The holder for a pill bottle on an indoor rover also houses the sensor that feels the bottle's weight.

Datum: z 0 at its top face, on the bottle's axis.
- Bottles are up to 46 mm across. They stand on a separate disc, 46.2 across and 6.2 thick, whose underside is at z -15.2. The disc must move freely, but tilt no more than about 1°.
- The disc rests on a stick-on force sensor: a film 12 across with a pad, 1.5 high in all. Its tail, 5 wide, leaves level and turns down 15 mm from the axis; its plug needs an opening of 3 x 6.
- A 15 mm round post carries the holder and is glued into it. Its end is at z -19.
- Load: 10 N down, anywhere on top.
- Space: 65 x 90 mm in plan, 30 mm deep.
- One a year, used indoors.

The shape is a bowl with a stepped floor and a socket below. For one piece, printing in PLA does it all at once. It is printed upright so that the floor and the sensor's seat are clean top faces; supports go under the bowl and plate.

The bore is 47 mm, 0.4 mm clear of the disc on each side. Its floor lies at 15.6 mm, 0.4 mm under the disc. The disc's edge touches after 0.4 / 23 rad, 1° of tilt, and otherwise all weight goes to the sensor.

The seat is 1.1 mm deeper than the floor, so the pad's top stands proud and meets the disc. A channel leads the tail to a slot of 3 x 6 mm.

A cone joins the 54 mm bowl to a 20 mm boss with a socket 15.5 mm wide and 5 mm deep. Between seat and post 2.3 mm of plastic remains. A plate of 57 x 77 mm forms the rim.

The model, in CadQuery:

```python
"""Cup. Its top face lies on z = 0."""

import cadquery as cq

LEAD_IN = 0.5
POST_D = 15
CUP_W, CUP_L, CUP_PLATE_T = 57, 77, 5.5
CUP_BOWL_D, CUP_BOWL_H = 54, 17
CUP_MOUTH_D = 47
CUP_MOUTH_H = 9
CUP_BOSS_D, CUP_BOSS_H, CUP_CONE_H, CUP_SOCKET_H = 20, 7, 5, 5  # the bowl's underside and the socket for the post
PLATEN_T = 6.2
PLATEN_GAP = 0.4
SENSOR_TAIL_X = 15
SENSOR_SLOT = (3, 6)
SENSOR_D = 12
SENSOR_PAD = (8, 1.5)
SOCKET_PLAY, PART_PLAY = 0.5, 0.6
PLATEN_DEPTH = CUP_MOUTH_H + PLATEN_T  # of its underside below the rim
SENSOR_DEPTH, CUP_H = PLATEN_DEPTH + SENSOR_PAD[1], CUP_BOWL_H + CUP_BOSS_H

socket = (POST_D + SOCKET_PLAY) / 2
bowl = (
    cq.Workplane("XZ")
    .polyline([
        (0, 0),
        (CUP_BOWL_D / 2, 0),
        (CUP_BOWL_D / 2, -CUP_BOWL_H),
        (CUP_BOSS_D / 2, -CUP_BOWL_H - CUP_CONE_H),
        (CUP_BOSS_D / 2, -CUP_H),
        (socket + LEAD_IN, -CUP_H),
        (socket, -CUP_H + LEAD_IN),
        (socket, -CUP_H + CUP_SOCKET_H),
        (0, -CUP_H + CUP_SOCKET_H),
    ])
    .close()
    .revolve(360, (0, 0), (0, 1))
)
mouth = cq.Workplane("XY").circle(CUP_MOUTH_D / 2).extrude(-(PLATEN_DEPTH + PLATEN_GAP))
# the force sensor's seat
seat = cq.Workplane("XY").circle(SENSOR_D / 2 + PART_PLAY).extrude(-SENSOR_DEPTH)
tail = (
    cq.Workplane("XY")
    .center(SENSOR_TAIL_X / 2, 0)
    .rect(SENSOR_TAIL_X, SENSOR_SLOT[1])
    .extrude(-SENSOR_DEPTH)
)
# its tail leaves here
slot = cq.Workplane("XY").center(SENSOR_TAIL_X, 0).rect(*SENSOR_SLOT).extrude(-CUP_H)

cup = (
    cq.Workplane("XY")
    .rect(CUP_W, CUP_L)
    .extrude(-CUP_PLATE_T)
    .union(bowl)
    .cut(mouth)
    .cut(seat)
    .cut(tail)
    .cut(slot)
)

result = cup
```
